Design the fixed flexible gear of a 101:1 strain wave reducer: it holds 67 N m continuously, 157 N m at starts and 284 N m in a collision, while being bent twice per input turn at 2,000 rpm for 5,000 hours in grease. From its motor-side clamping face, a 61.3 x 9 mm flexible bearing centred at 27 mm lifts it by 0.27 mm into a 202-tooth internal gear, 62.98 mm at the tips and 64.02 mm at the roots, reaching from 20 to 33.5 mm, where a cover begins; a ring of 66 mm bore, which it must pass through, surrounds it from 4 mm. Flat faces clamp it outside 90 mm within a 110 mm lip, with M4 screws on 102 mm at 30° steps and at 45°, 135°, 225° and 315°, and a 3 mm pin at 255°. Yearly need: 1,500.

Over a thousand million bends call for endless fatigue strength, so the blank is 42CrMo4 forged as a hat, with the grain running round the knee. It is tempered, turned and hobbed.

The wall is 0.3 mm: thin enough to bend easily, with 284,000/(2π x 30.8² x 0.3) = 159 MPa of shear in a collision. It turns through a 2 mm radius into a diaphragm that thins to 0.26 mm, then blends into a 3 mm rim.

Two teeth fewer than the mate makes 200, cut with module 0.3 and shifted outward to a 63.36 mm tip diameter, which passes the 66 mm ring. The 11 mm band is centred over the balls. Because the bent sleeve flares, the tips fall by 0.06 mm toward the mouth and 0.11 mm toward the knee. The tooth roots at repeated 157 N m are the weak spot and need a rig test.

The part in FreeCAD (millimetres):

```python
"""Flexspline."""

import FreeCAD as App
import Part
from FreeCAD import Vector
from math import acos, cos, degrees, pi, radians, sin, sqrt, tan

EDGE = 0.5  # chamfer on outer edges and lead-ins
BREAK = 0.3  # chamfer on thin walls
SLIP = 0.03  # play of a pilot in its H7 bore, taken off the shaft
CLEARANCE = {3: 3.4, 4: 4.5}
MODULE, SHIFT, PRESSURE_ANGLE = 0.3, 4.8, 14.5
THICKENING = 0.15  # the hob's teeth are ground this much thin, so that the teeth of both gears are equally stout
FLEX_TEETH = 200
WAVE = 0.9 * MODULE  # the cam's lift; the sleeve's mouth moves by 1.1 modules
ADDENDUM, DEDENDUM = 0.8 * MODULE, 1.25 * MODULE
FLEX_TIP_R, FLEX_ROOT_R = (MODULE * (FLEX_TEETH / 2 + SHIFT) + height for height in (ADDENDUM, -DEDENDUM))
TIP_CLEARANCE = 0.06
MOUNT_CIRCLE, MOUNT_SCREW = 102, 4
MOUNT_ANGLES = [30 * k for k in range(12)]
CORNER_ANGLES = [45 + 90 * k for k in range(4)]
DOWEL_SLIP_D = 3.2
WAVE_BEARING = (45.2, 61.3, 9)
FLEX_L, FLEX_BORE, FLEX_WALL = 32.5, WAVE_BEARING[1], 0.3
RIM_BORE, RIM_T = 90, 3
KNEE_R, ROOT_R, DIAPHRAGM_T, THINNING_D = 2, 2, 0.26, (66.5, 70)
BAND_W, BAND_BLEND, MOUTH_CHAMFER = 11, 3, 0.15
BALL_Z = FLEX_L - BAND_W / 2  # the balls run under the middle of the teeth
FLARE = WAVE * (FLEX_L - BALL_Z) / (BALL_Z - RIM_T)  # the bent sleeve flares by this from there to its mouth, and the tips taper by as much
TIP_EASE = 0.11  # toward the knee the wave is lower, and the tips fall away to clear their mates
RING_D = 110
PLUG_ANGLE = 255


def polar(r, angle):
    return r * cos(radians(angle)), r * sin(radians(angle))


def on_circle(d, angles, z=0):
    return [Vector(*polar(d / 2, a), z) for a in angles]


def half_section(corners):
    """The face that a turned piece is revolved from, by its corners (diameter, z).

    A corner's third number is its chamfer; a negative chamfer is the radius of a square corner.
    """
    points = [Vector(c[0] / 2, 0, c[1]) for c in corners]
    turns = []
    for before, point, after, corner in zip(points[-1:] + points, points, points[1:] + points[:1], corners):
        if len(corner) < 3:
            turns.append([point])
            continue
        size = abs(corner[2])
        back = (before - point).normalize() * size
        ahead = (after - point).normalize() * size
        if corner[2] < 0:
            turns.append([point + back, point + (back + ahead) * (1 - sqrt(0.5)), point + ahead])
        else:
            turns.append([point + back, point + ahead])
    edges = []
    for turn, following in zip(turns, turns[1:] + turns[:1]):
        if len(turn) == 3:
            edges.append(Part.Arc(*turn).toShape())
        elif len(turn) == 2:
            edges.append(Part.LineSegment(*turn).toShape())
        edges.append(Part.LineSegment(turn[-1], following[0]).toShape())
    return Part.Face(Part.Wire(edges))


def half_tooth(r):
    """Half the angle of a tooth of the flexspline; so short an involute is straight within 0.007."""
    hob = radians(PRESSURE_ANGLE)
    flank = acos(MODULE * FLEX_TEETH / 2 * cos(hob) / r)
    return degrees((pi / 2 + 2 * SHIFT * tan(hob) + THICKENING / MODULE) / FLEX_TEETH + tan(hob) - hob - tan(flank) + flank)


def flex_gap():
    """Outline of one gap of the flexspline, on x."""
    root, top = FLEX_ROOT_R, FLEX_TIP_R + TIP_CLEARANCE
    return [polar(r, side * (180 / FLEX_TEETH - half_tooth(r))) for side, r in ((-1, root), (-1, top), (1, top), (1, root))]


# The wave generator holds it oval: out by WAVE into full mesh at two zones, and between them in by WAVE,
# clear of the other teeth. It is drawn round, as it is cut
sleeve_d, tip_d, band_z = FLEX_BORE + 2 * FLEX_WALL, 2 * FLEX_TIP_R, FLEX_L - BAND_W
knee_z, diaphragm_z = RIM_T - FLEX_WALL, RIM_T - DIAPHRAGM_T
flex = half_section([
    (RIM_BORE, 0, BREAK), (RING_D - SLIP, 0, EDGE), (RING_D - SLIP, RIM_T), (sleeve_d, RIM_T, -KNEE_R), (sleeve_d, band_z - BAND_BLEND),
    (tip_d - 2 * TIP_EASE, band_z), (tip_d, BALL_Z), (tip_d - 2 * FLARE, FLEX_L), (FLEX_BORE, FLEX_L, MOUTH_CHAMFER),
    (FLEX_BORE, knee_z, -KNEE_R - FLEX_WALL), (THINNING_D[0], knee_z), (THINNING_D[1], diaphragm_z), (RIM_BORE, diaphragm_z, -ROOT_R),
]).revolve(Vector(0, 0, 0), Vector(0, 0, 1), 360)

holes = [Part.makeCylinder(CLEARANCE[MOUNT_SCREW] / 2, RIM_T + 2, p)
         for p in on_circle(MOUNT_CIRCLE, MOUNT_ANGLES + CORNER_ANGLES, -1)]
holes += [Part.makeCylinder(DOWEL_SLIP_D / 2, RIM_T + 2, p) for p in on_circle(MOUNT_CIRCLE, [PLUG_ANGLE], -1)]
flex = flex.cut(holes)

outline = [Vector(x, y, band_z - BAND_BLEND) for x, y in flex_gap()]
gap = Part.Face(Part.makePolygon(outline + outline[:1])).extrude(Vector(0, 0, BAND_W + BAND_BLEND + 1))
flex = flex.cut([gap.rotated(Vector(0, 0, 0), Vector(0, 0, 1), (180 + 360 * k) / FLEX_TEETH) for k in range(FLEX_TEETH)])

result = flex
Part.show(result)
```
